Inside each hollow shoulder joint of a wafer robot, something must stand still and hold a belt pulley above the joint. Datum: shoulder axis, on the bottom of a 44 mm recess, 1 mm deep, in the turret floor; +x points outward.

- Floor: four M3 threads on a 35 mm circle at 45°, and a 4 mm dowel at x = 17.5 standing 5 mm high.
- Pulley: its underside is 52 mm up, with a 26 mm socket 2 mm deep. Four M3 screws come down on a 19 mm circle at 45°, with a 3 mm dowel at x = 9.5. The belt's middle is 57 mm up.
- The joint turns round the piece from 9 mm up, with a 28 mm bore.
- A 3 mm vacuum tube arrives along the floor from -x and must rise to the pulley's centre.
- Load: 10 N m of torque and 210 N of belt pull.
- Two per robot, 400 a year.

A slim post must resist a side pull near its top while a joint turns 1 mm away from it. I turn it from stainless steel 303, which is stiff and cuts cleanly, in one piece with its foot.

The shank is 26 mm, with a 12 mm bore for the tube. At its root the belt bends it with 210 × 49.5 = 10.4 N m, which gives about 6 MPa. The top moves only a few thousandths of a millimetre.

The foot is 44 mm across and 7.5 mm high, so 1.5 mm remains below the turning joint. Its four screw heads are sunk 3.2 mm to stay within that height. The dowel hole at 17.5 mm sets the angle and can take the torque alone: 10 / 0.0175 = 570 N.

A milled slot, 5.5 mm wide and 4.5 mm high, leads the tube under the foot into the bore. The post is 54 mm long, so its end fills the pulley's socket.

CAD program (build123d, mm):

```python
"""Fixed shaft."""

import math
from collections import namedtuple
from build123d import *

Z = Vector(0, 0, 1)
HANGING = (Align.CENTER, Align.CENTER, Align.MAX)
CUT = Mode.SUBTRACT


def polar(r, angle, centre=(0, 0)):
    return (centre[0] + r * math.cos(math.radians(angle)), centre[1] + r * math.sin(math.radians(angle)))


def ring_of(count, d, first=0, centre=(0, 0)):
    return [polar(d / 2, first + 360 * k / count, centre) for k in range(count)]


Thread = namedtuple("Thread", "pitch drill clear head key counterbore")
METRIC = {2.5: Thread(0.45, 2.05, 2.9, 4.5, 2, 5), 3: Thread(0.5, 2.5, 3.4, 5.5, 2.5, 6), 4: Thread(0.7, 3.3, 4.5, 7, 3, 8),
          5: Thread(0.8, 4.2, 5.5, 8.5, 4, 10), 6: Thread(1, 5, 6.6, 10, 5, 11), 8: Thread(1.25, 6.8, 9, 13, 6, 15)}
TIGHT, SLIP = -0.02, 0.02  # reamed and bored holes
DOWEL_GRIP = {3: 5, 4: 5, 5: 8, 6: 9}  # pressed length by diameter
PILOT_PLAY = 0.04  # between the two parts of a made pilot
LEAD_IN = 0.5
TEETH_W = 10
FLOOR_T = 8
SEAT_DEPTH = 1
SPIGOT = 2
LINK_Z = 49
Post = namedtuple("Post", "d bore foot foot_t foot_holes screw holes dowel")
FIXED_POST = Post(26, 12, 44, 7.5, ring_of(4, 35, 45), 3, ring_of(4, 19, 45), (9.5, 0))
TUBE_SLOT_W, TUBE_SLOT_H, FOOT_SINK, FOOT_DOWEL = 5.5, 4.5, 3.2, 17.5
LINK_BELT_Z = 15
FIXED_SHAFT_L = LINK_Z + LINK_BELT_Z - TEETH_W / 2 + SPIGOT - (FLOOR_T - SEAT_DEPTH)


def facing(normal, points):
    return [Plane(origin=p, z_dir=normal).location for p in points]


def above(z, points):
    return facing(Z, [(x, y, z) for x, y in points])


def below(z, points):
    return facing(-Z, [(x, y, z) for x, y in points])


def drilled(places, d, depth):
    with Locations(*places):
        Cylinder(d / 2, depth, align=HANGING, mode=CUT)


def cleared(places, m, depth):
    drilled(places, METRIC[m].clear, depth)


def tapped(places, m, depth, through=False):
    drilled(places, m, depth)
    if not through:
        drilled(places, METRIC[m].drill, depth + 2 * METRIC[m].pitch)


def head_room(m):
    return m + 0.5


def counterbored(places, m, depth, sink=None):
    cleared(places, m, depth)
    drilled(places, METRIC[m].counterbore, sink or head_room(m))


def dowel_seats(places, d):
    drilled(places, d + TIGHT, DOWEL_GRIP[d])


def block(x, y, z, mode=Mode.ADD):
    with Locations((x[0], y[0], z[0])):
        Box(x[1] - x[0], y[1] - y[0], z[1] - z[0], align=Align.MIN, mode=mode)


def turned(outside, inside=None, chamfers=()):
    """Revolves steps (diameter, from, to) outside and inside; chamfers are corners (diameter, z)."""
    inside = inside or [(0, outside[0][1], outside[-1][2])]
    corners = [(d / 2, z) for d, *ends in outside for z in ends] + [(d / 2, z) for d, *ends in inside[::-1] for z in ends[::-1]]
    with BuildSketch(mode=Mode.PRIVATE) as section:
        Polygon(*corners, align=None)
        if chamfers:
            chamfer([v for v in section.vertices() if any(math.dist((v.X, v.Y), (d / 2, z)) < 0.01 for d, z in chamfers)], LEAD_IN)
    revolve(Plane.XZ * section.sketch, Axis.Z)


def standing_post(post, length):
    """Stands inside a hollow shaft and holds a pulley still; the vacuum tube enters by the slot in its foot."""
    with BuildPart() as shaft:
        turned([(post.foot - PILOT_PLAY, 0, post.foot_t), (post.d, post.foot_t, length)], [(post.bore, 0, length)],
               [(post.foot - PILOT_PLAY, 0), (post.d, length), (post.bore, length)])
        block((-post.foot, 0), (-TUBE_SLOT_W / 2, TUBE_SLOT_W / 2), (0, TUBE_SLOT_H), CUT)
        tapped(above(length, post.holes), post.screw, 8)
        dowel_seats(above(length, [post.dowel]), 3)
    return shaft.part


with BuildPart() as shaft:
    add(standing_post(FIXED_POST, FIXED_SHAFT_L))
    counterbored(above(FIXED_POST.foot_t, FIXED_POST.foot_holes), 3, FIXED_POST.foot_t, FOOT_SINK)
    drilled(below(0, [(FOOT_DOWEL, 0)]), 4 + SLIP, FIXED_POST.foot_t)

result = shaft.part
```
